A motor inside an aircraft's pod is cooled through a 24 mm round hole in the pod's left flank, and something must catch the airstream and turn it into that hole. Take the hole's centre as datum. The flank there is almost upright and curves in below; the pod's section is 122 mm wide and 48 mm deep under the parting, a superellipse of exponent 4 whose sides also lean in by 2° from the parting down. The parting edge, which must stay free, runs 17 mm above the datum. A folded wing panel passes underneath and can come up to 23 mm below the datum. The air arrives from 14 m/s upward. Two are needed a year.

The duct's mouth should match the hole: 24 mm across is 452 mm². I make the scoop 30 mm high and let it stand 17 mm off the pod. With 1.8 mm walls the mouth is about 26 x 16 mm, or 420 mm². It starts 26 mm ahead of the hole's centre. Its lower edge stays 8 mm clear of the folded wing, and its upper edge 2 mm below the parting.

Inside, a ramp at 30° turns the air inward and meets the pod's skin about 1 mm behind the hole, so there is no dead pocket. Outside, the back falls at 20° to a thin end. The wedge between the two slopes is solid and gives the adhesive its main area.

The inner side follows the pod's curve with a 0.1 mm bond line. Printing in ABS makes duct and fitted face in one piece. A flat land, 2 mm high, finishes the lower edge, where the curve would leave a sharp corner. The bond line widens there to 0.9 mm, so the adhesive must be one that fills gaps.

The model, in CadQuery:

```python
"""Left scoop. Turns the airstream through the hole in the pod's flank onto the motor.

x points left from the pod's middle plane, y aft and z up; the hole's centre is at (60, 222, -35).
"""

import math
import cadquery as cq

GLUE = 0.1  # bond line
PARTING = -18
POD_SECTION = (61, -66, 4)  # half width, bottom, fullness below; constant along the scoop
POD_DRAFT = 2
INLET_Z = -35
SCOOP_Y = 196
SCOOP = (17, 30, 12)
SCOOP_RAMP = 30
SCOOP_BACK = 20
SCOOP_WALL = 1.8


def tan(degrees):
    return math.tan(math.radians(degrees))


def prism(points, height):
    """A polygon in (x, y), extruded to a height centred on the inlet."""
    return cq.Workplane("XY", origin=(0, 0, INLET_Z)).polyline(points).close().extrude(height / 2, both=True)


def upright_edge(x, y):
    return cq.selectors.NearestToPointSelector((x, y, INLET_Z))


def inset_fullness(a, b, power, da, db):
    """The fullness of a section that is inset by da and db, so that its wall is as thick at the corners."""
    reach = lambda a, b: 2 * a * b / math.hypot(a, b)
    return -1 / math.log2((reach(a, b) * 2 ** (-1 / power) - (da + db) / 2) / reach(a - da, b - db))


def pod_section(wall):
    """Points and end tangents in (x, z) of the pod's lower half, a wall's thickness inside the skin. It leans in from the parting by the draft."""
    half, low, below = POD_SECTION
    power = inset_fullness(half, abs(low - PARTING), below, wall, wall)
    half, high = half - wall, low + wall - PARTING
    lean = min(tan(POD_DRAFT) * abs(high), 0.6 * half)
    turns = [k * math.pi / 400 for k in range(401)]
    rise = [abs(math.sin(t)) ** (2 / power) if 0 < k < 400 else 0 for k, t in enumerate(turns)]
    fine = [((half - lean * r) * math.copysign(abs(math.cos(t)) ** (2 / power), math.cos(t)), PARTING + high * r) for t, r in zip(turns, rise)]
    run = [0]
    for a, b in zip(fine, fine[1:]):
        run.append(run[-1] + math.dist(a, b))
    points = [fine[0]]
    for k in range(1, 12):
        s = run[-1] * k / 12
        i = max(j for j, r in enumerate(run) if r <= s)
        t = (s - run[i]) / (run[i + 1] - run[i])
        points.append(tuple(a + (b - a) * t for a, b in zip(fine[i], fine[i + 1])))
    points.append(fine[-1])
    speed = run[-1] / 12 / math.hypot(lean, high)
    return points, [(-lean * speed, way * high * speed) for way in (1, -1)]


(rise, width, straight), side = SCOOP, POD_SECTION[0]
x, y, foot = side + rise, SCOOP_Y + straight, side - 10
end, knee = y + (rise - SCOOP_WALL) / tan(SCOOP_BACK), y - SCOOP_WALL * tan(SCOOP_RAMP / 2)

# it is bonded by its solid tail
body = (
    prism([(foot, SCOOP_Y), (x, SCOOP_Y), (x, y), (side + SCOOP_WALL, end), (foot, end)], width)
    .edges("|Z").edges(upright_edge(x, y)).fillet(30)
)

inner_x = x - SCOOP_WALL
duct = (
    prism([(foot, SCOOP_Y), (inner_x, SCOOP_Y), (inner_x, knee), (foot, knee + (inner_x - foot) / tan(SCOOP_RAMP))], width - 2 * SCOOP_WALL)
    .edges("|Z").edges(upright_edge(inner_x, knee)).fillet(30 - SCOOP_WALL)
)

points, tangents = pod_section(-GLUE)
pod = (
    cq.Workplane("XZ")
    .spline(points, tangents=tangents, parameters=[float(k) for k in range(13)], scale=False)
    .close()
    .extrude(-end)
)

# a land on its lower edge
land = cq.Workplane("XY").box(side - 3.4, end - SCOOP_Y, width, centered=False).translate((0, SCOOP_Y, INLET_Z - width))

result = body.cut(duct).cut(pod).cut(land)
```
